At every step a steel link in a prosthetic knee swings against its extension stop, and this pad has to make that contact soft and quiet for 3 million strides in sweat and damp. It sits in a pocket in the aluminium head, 18.5 × 14 mm and 4.7 mm deep, with 3.2 mm corners and a 1 mm radius round the floor, and must stay there without help. The link's flat face comes to rest parallel to the pocket's floor and 6 mm above it, pressing with about 850 N on some 180 mm² when a 125 kg wearer stands, and under overload it must be able to reach the pocket's metal rim; 2,000 are needed a year.

850 N on 180 mm² is 4.7 MPa, which calls for a firm elastomer: TPU of 95 Shore A. It must be a polyether grade, because polyester TPU slowly breaks down in warm sweat and damp. It is injection moulded in a plain two-plate tool that parts at the working face.

The pad is 6 mm thick, so it stands 1.3 mm out of the pocket. That is all it can be squeezed before the link lands on metal, which protects it from overload.

To hold itself in, it is larger than its pocket: 18.9 × 14.4 mm at the working face. With 1 degree of draft it is still about 0.2 mm oversize at the floor, so it grips over its whole depth, and the narrower end goes in first. The lower edge is rounded by 1 mm like the pocket, so the pad can seat on the floor.

The part in CadQuery (millimetres):

```python
"""Bumper."""

import cadquery as cq

BUMPER_LENGTH, BUMPER_WIDTH, BUMPER_THICK, BUMPER_CORNER, BUMPER_ROOT = 18.5, 14, 6, 3.2, 1
BUMPER_TIGHT, BUMPER_DRAFT = 0.4, 1

profile = (
    cq.Sketch()
    .rect(BUMPER_LENGTH + BUMPER_TIGHT, BUMPER_WIDTH + BUMPER_TIGHT)
    .vertices()
    .fillet(BUMPER_CORNER + BUMPER_TIGHT / 2)
    .reset()
)

bumper = (
    cq.Workplane(cq.Plane(origin=(0, 0, BUMPER_THICK), xDir=(1, 0, 0), normal=(0, 0, -1)))
    .placeSketch(profile)
    .extrude(BUMPER_THICK, taper=BUMPER_DRAFT)
)
# the workplane faces down, so the global bottom is picked by direction vector
bottom = bumper.faces(cq.selectors.DirectionMinMaxSelector(cq.Vector(0, 0, 1), False))
bumper = bottom.edges().fillet(BUMPER_ROOT)

result = bumper
```
